This plate is the floor of a small ducted quadcopter. Datum: its centre, nose towards −y, upper face z = 0; sizes in mm.

- Motors at (±62.5, ±49.1): four M2 on a 12 circle, 5 shaft clip, 4 N upward. Leads run inboard, 30° off the cross axis towards the middle.
- Duct feet, 78 inside and 80.3 outside, hang 0.4 above the plate.
- Posts above: 5 diameter, M3, at (±15.25, −87.5) and (±15.25, 84.5); 4 diameter, M2.5, at (±62.5, ±93.1) and (±100.6, ±27.1).
- Boards with bare joints, centred: 30.5 square M3 or 20 square M2.
- Camera brackets, 2 to 2.2 thick, inner faces at x = ±10; tabs 7 long at y = −75, entering 2 deep.
- Camera, 20 wide and high, reaching 10 each way from its pivot at y = −78.5, z = 12.5; tilts 30° up.

We need 3,000 a year, as light as the loads allow.

The plate must carry four motors, let their air through and insulate bare joints. Phenolic cloth laminate insulates, but it stands in here for the carbon laminate that the plate is sized for and that a flying frame is cut from; on carbon, bare joints must be covered. The plate is drilled and routed from 2.5 mm sheet.

Each 18.8 mm motor pad hangs on three 5 mm spokes. One follows the leads and two end at the M2.5 posts. A third of 4 N on a 30.1 mm cantilever gives 40 N mm, or 7.7 MPa, which is low for this laminate.

The rings have a 79 mm bore, 0.5 mm a side outside the duct's air passage. At 87 mm across they are too narrow for the posts, so a 7 mm lug carries each one. Windows lighten the central strip.

At 30° the camera's corner reaches 10 × (cos 30° + sin 30°) = 13.66 mm below its pivot, but the plate is 12.5 mm away. A 1.2 mm pocket gives just enough room and leaves 1.3 mm of sheet. The bracket slots are 2.35 × 7.1 mm, with relieved corners so that square tabs enter.

The model, in CadQuery:

```python
"""Bottom plate. Here z = 0 is its underside; the brief's datum, the upper face, lies at z = 2.5."""

import cadquery as cq
from math import cos, hypot, radians, sin, sqrt, tan

DIAGONAL = 159
TRACK = 125  # between the rotor axes, across
ROTOR_X = TRACK / 2
ROTOR_Y = sqrt(DIAGONAL**2 - TRACK**2) / 2
DUCT_TURN = 30  # a duct's outward line, from the cross axis
ROTORS = [(ROTOR_X, ROTOR_Y, DUCT_TURN), (-ROTOR_X, ROTOR_Y, 180 - DUCT_TURN), (-ROTOR_X, -ROTOR_Y, 180 + DUCT_TURN), (ROTOR_X, -ROTOR_Y, -DUCT_TURN)]
SPOKES = 3  # one runs inboard, the others end at the rim posts
RIM_ANGLES = (-180 / SPOKES, 180 / SPOKES)
RIM_R = 44  # from a rotor's axis to its rim posts
END_POST_X = 15.25
NOSE_POST_Y = -87.5
TAIL_POST_Y = 84.5
END_POSTS = [(side * END_POST_X, y) for y in (NOSE_POST_Y, TAIL_POST_Y) for side in (-1, 1)]
RIM_POSTS = [(x + RIM_R * cos(radians(turn + a)), y + RIM_R * sin(radians(turn + a))) for x, y, turn in ROTORS for a in RIM_ANGLES]
M3_HOLE = 3.2
RIM_HOLE = 2.7
M2_HOLE = 2.2
BOTTOM_T = 2.5
TOP_T = 2
WAIST_R = 7  # blends the two rings of a side
CORNER_R = 1.2  # the least inside corner, but for the mortises' reliefs
PRONG_R = 2.9
FORK_ANGLE = 35  # the fork's inner flanks, from the long axis
FORK_R = 10.5
FLANK_ANGLE = 10  # the outer flanks of nose and tail
FLANK_Y = 55  # where the flanks end inside the rings
TAIL_R = 3.3
SIDE_SLOT = (16.8, 45.5, 3.2, 26)  # x, y, width, length; takes a tie
CENTRE_WINDOW = (0, 16, 16, 2)  # each window on the long axis: y, width, length, corner
TAIL_SLOT = (74.8, 25, 8.5, 3)
BOTTOM_RING_D = 87  # the outside of a ring
BOTTOM_BORE = 79  # its edge stands back under the duct's foot
BOTTOM_NOTCH_R = 6
LUG_D = 7  # under each rim post
LUG_BLEND_R = 4
SPOKE_W = 5
PAD_D = 18.8
PAD_BORE = 5.5  # clears the clip of the motor's shaft
MOTOR_PCD = 12  # 1506 motor, 4 x M2, set so that its leads leave along the inboard spoke
MOTOR_SCREWS = 4
STACKS = [(30.5, M3_HOLE), (20, M2_HOLE)]  # flight controller patterns 30.5 x 30.5 M3 and 20 x 20 M2
BOTTOM_WINDOWS = [TAIL_SLOT, (57, 16.5, 17, 2), CENTRE_WINDOW, (-47, 16.5, 18, 2), (-66.5, 11.5, 12, 1.2)]
WING = [(2, 8.8, 1.2), (21.5, 28.2, 1.2), (2, 23.3, 1.2)]
BOTTOM_OPENING_X = 24
TIE_HOLE = (11.5, -64)  # for a tie round the camera's lead
CAMERA_W = 20  # digital FPV camera, 20 mm, held by the friction of its two M2 side screws; a 19 mm camera takes two 0.5 washers
CHEEK_T = TOP_T
CHEEK_X = (CAMERA_W + CHEEK_T) / 2
CHEEK_Y = -75
PIVOT_PITCH = 7  # between a camera bracket's two holes, at half height; the camera hangs in the front one
PIVOT_Y = CHEEK_Y - PIVOT_PITCH / 2
TAB_W = 7
RELIEF_D = 1.6  # at a tab's root and in a mortise's corners
RELIEF_ANGLE = 60  # a mortise's reliefs lie along its sides, so that its ends keep a flat
RELIEF_OVER = 0.05  # past the corner
MORTISE_IN = 0.05  # play toward the camera
MORTISE_OUT = 0.3  # play away from it: the sheet may be 0.2 over, and the camera 0.1
MORTISE_W = MORTISE_IN + CHEEK_T + MORTISE_OUT
MORTISE_L = TAB_W + 0.1
MORTISES = [(side * (CHEEK_X + (MORTISE_OUT - MORTISE_IN) / 2), CHEEK_Y) for side in (-1, 1)]
POCKET_W = CAMERA_W + 0.4
POCKET_L = 9
POCKET_DEPTH = 1.2
POCKET_OFFSET = 3.5
BOTTOM_POCKET_Y = PIVOT_Y + POCKET_OFFSET  # under the camera's rear edge


def polar(r, angle):
    return cq.Vector(r * cos(radians(angle)), r * sin(radians(angle)))


def quartered(x, y):
    return [(sx * x, sy * y) for sx in (-1, 1) for sy in (-1, 1)]


def nearest(body, points):
    """The upright edges nearest to these points."""
    uprights = body.edges("|Z")
    return [uprights.edges(cq.selectors.NearestToPointSelector((x, y, BOTTOM_T / 2))).val() for x, y in points]


def rounded(corners):
    """A plate with straight sides through corners (x, y, radius)."""
    body = cq.Workplane("XY").polyline([(x, y) for x, y, _ in corners]).close().extrude(BOTTOM_T)
    for x, y, radius in corners:
        if radius:
            body = body.newObject(nearest(body, [(x, y)])).fillet(radius)
    return body


def apex(centre, radius, first, second):
    """Where two flanks meet that touch a circle at these angles."""
    return cq.Vector(*centre) + polar(radius / cos(radians(second - first) / 2), (first + second) / 2)


def waist_offset(diameter, radius):
    """From the line of a side's rotors to the centre of the blend between its two rounds."""
    return sqrt((diameter / 2 + radius) ** 2 - ROTOR_Y**2)


def waist_touch(diameter, radius):
    """Where the blend touches the upper round: x from the line of the rotors, and y."""
    share = diameter / 2 / (diameter / 2 + radius)
    return share * waist_offset(diameter, radius), (1 - share) * ROTOR_Y


def plate_outline(ring_d, notch_r):
    """A plate's outline: a strip with a forked nose, and four rounds joined in pairs."""
    prong = apex((END_POST_X, NOSE_POST_Y), PRONG_R, FORK_ANGLE - 180, -FLANK_ANGLE)
    tail = apex((END_POST_X, TAIL_POST_Y), TAIL_R, FLANK_ANGLE, 90)
    flare = tan(radians(FLANK_ANGLE))
    flank = [(prong.x, prong.y, PRONG_R), (prong.x + (-FLANK_Y - prong.y) * flare, -FLANK_Y, 0), (tail.x + (tail.y - FLANK_Y) * flare, FLANK_Y, 0), (tail.x, tail.y, TAIL_R)]
    fork = (0, prong.y + prong.x / tan(radians(FORK_ANGLE)), FORK_R)
    strip = rounded([fork, *flank, *[(-x, y, r) for x, y, r in reversed(flank)]])

    ring_r = ring_d / 2
    waist = ROTOR_X + waist_offset(ring_d, WAIST_R) - WAIST_R
    touch_dx, touch_y = waist_touch(ring_d, WAIST_R)
    touch_x = ROTOR_X + touch_dx
    inner_x = ROTOR_X - ring_r
    end_y = ROTOR_Y + ring_r
    rounds = (
        cq.Workplane("XY")
        .moveTo(inner_x, ROTOR_Y)
        .threePointArc((ROTOR_X, end_y), (touch_x, touch_y))
        .threePointArc((waist, 0), (touch_x, -touch_y))
        .threePointArc((ROTOR_X, -end_y), (inner_x, -ROTOR_Y))
        .lineTo(-inner_x, -ROTOR_Y)
        .threePointArc((-ROTOR_X, -end_y), (-touch_x, -touch_y))
        .threePointArc((-waist, 0), (-touch_x, touch_y))
        .threePointArc((-ROTOR_X, end_y), (-inner_x, ROTOR_Y))
        .close()
        .extrude(BOTTOM_T)
    )
    outline = strip.union(rounds)
    notch = cq.Vector(ROTOR_X, ROTOR_Y) + polar(ring_r, 180 - DUCT_TURN)
    return outline.newObject(nearest(outline, quartered(notch.x, notch.y))).fillet(notch_r)


def on_ring(point, ring_d):
    return any(abs(hypot(point.x - x, point.y - y) - ring_d / 2) < 0.01 for x, y, _ in ROTORS)


def is_lug_root(edge):
    point = edge.Center()
    return on_ring(point, BOTTOM_RING_D) and any(hypot(point.x - x, point.y - y) < LUG_D for x, y in RIM_POSTS)


def bottom_outline():
    lugs = cq.Workplane("XY").pushPoints(RIM_POSTS).circle(LUG_D / 2).extrude(BOTTOM_T)
    outline = plate_outline(BOTTOM_RING_D, BOTTOM_NOTCH_R).union(lugs)
    return outline.edges("|Z").filter(is_lug_root).fillet(LUG_BLEND_R)


def side_opening(ring_d, edge_x):
    """The three-cornered opening between the strip's edge and the two rings of the +x side."""
    ring_r = ring_d / 2
    waist = ROTOR_X - waist_offset(ring_d, WAIST_R) + WAIST_R
    touch_dx, touch_y = waist_touch(ring_d, WAIST_R)
    touch_x = ROTOR_X - touch_dx
    corner_y = ROTOR_Y - sqrt(ring_r**2 - (ROTOR_X - edge_x) ** 2)
    middle = cq.Vector(ROTOR_X, ROTOR_Y) + polar(ring_r, 225)
    return (
        cq.Workplane("XY")
        .moveTo(edge_x, -corner_y)
        .lineTo(edge_x, corner_y)
        .threePointArc((middle.x, middle.y), (touch_x, touch_y))
        .threePointArc((waist, 0), (touch_x, -touch_y))
        .threePointArc((middle.x, -middle.y), (edge_x, -corner_y))
        .close()
        .extrude(BOTTOM_T)
        .edges("|Z")
        .edges("<X")
        .fillet(CORNER_R)
    )


def window(y, width, length, corner):
    """A window on the long axis."""
    return cq.Workplane("XY").center(0, y).rect(width, length).extrude(BOTTOM_T).edges("|Z").fillet(corner)


def mortise():
    """For the tab of a camera bracket (a cheek), with its corners relieved."""
    inset = polar(RELIEF_D / 2 - RELIEF_OVER, RELIEF_ANGLE)
    slot = cq.Workplane("XY").rect(MORTISE_W, MORTISE_L).extrude(BOTTOM_T)
    for x, y in quartered(MORTISE_W / 2 - inset.x, MORTISE_L / 2 - inset.y):
        slot = slot.union(cq.Workplane("XY").center(x, y).circle(RELIEF_D / 2).extrude(BOTTOM_T))
    return slot


def spoke_windows():
    """The three air passages round a motor pad; the inboard spoke lies along -x."""
    windows = cq.Workplane("XY").circle(BOTTOM_BORE / 2).circle(PAD_D / 2).extrude(BOTTOM_T)
    spoke = cq.Workplane("XY").box(BOTTOM_BORE, SPOKE_W, BOTTOM_T, centered=(False, True, False))
    for i in range(SPOKES):
        windows = windows.cut(spoke.rotate((0, 0, 0), (0, 0, 1), 180 + i * 360 / SPOKES))
    return windows.edges("|Z").filter(lambda e: abs(e.Center().y) > CORNER_R).fillet(CORNER_R)


plate = bottom_outline()

for place in BOTTOM_WINDOWS:
    plate = plate.cut(window(*place))
slot_x, slot_y, slot_w, slot_l = SIDE_SLOT
plate = plate.cut(cq.Workplane("XY").pushPoints(quartered(slot_x, slot_y)).slot2D(slot_l, slot_w, 90).extrude(BOTTOM_T))

opening = side_opening(BOTTOM_RING_D, BOTTOM_OPENING_X)
plate = plate.cut(opening).cut(opening.mirror("YZ"))

# A window and its mirror images about both axes.
wing = rounded(WING)
for half in (wing, wing.mirror("YZ")):
    plate = plate.cut(half).cut(half.mirror("XZ"))

for x, y in MORTISES:
    plate = plate.cut(mortise().translate((x, y, 0)))

passages = spoke_windows()
for x, y, turn in ROTORS:
    plate = plate.cut(passages.rotate((0, 0, 0), (0, 0, 1), turn).translate((x, y, 0)))

tilt_pocket = window(BOTTOM_POCKET_Y, POCKET_W, POCKET_L, CORNER_R)
plate = plate.cut(tilt_pocket.translate((0, 0, BOTTOM_T - POCKET_DEPTH)))

motor_screws = [
    (x + MOTOR_PCD / 2 * cos(radians(turn + (2 * i + 1) * 180 / MOTOR_SCREWS)), y + MOTOR_PCD / 2 * sin(radians(turn + (2 * i + 1) * 180 / MOTOR_SCREWS)))
    for x, y, turn in ROTORS
    for i in range(MOTOR_SCREWS)
]
holes = [
    ([(x, y) for x, y, _ in ROTORS], PAD_BORE),
    (motor_screws, M2_HOLE),
    *[(quartered(pitch / 2, pitch / 2), hole) for pitch, hole in STACKS],
    ([*END_POSTS, TIE_HOLE, (-TIE_HOLE[0], TIE_HOLE[1])], M3_HOLE),
    (RIM_POSTS, RIM_HOLE),
]
for points, diameter in holes:
    plate = plate.faces(">Z").workplane(origin=(0, 0, 0)).pushPoints(points).hole(diameter)

result = plate
```
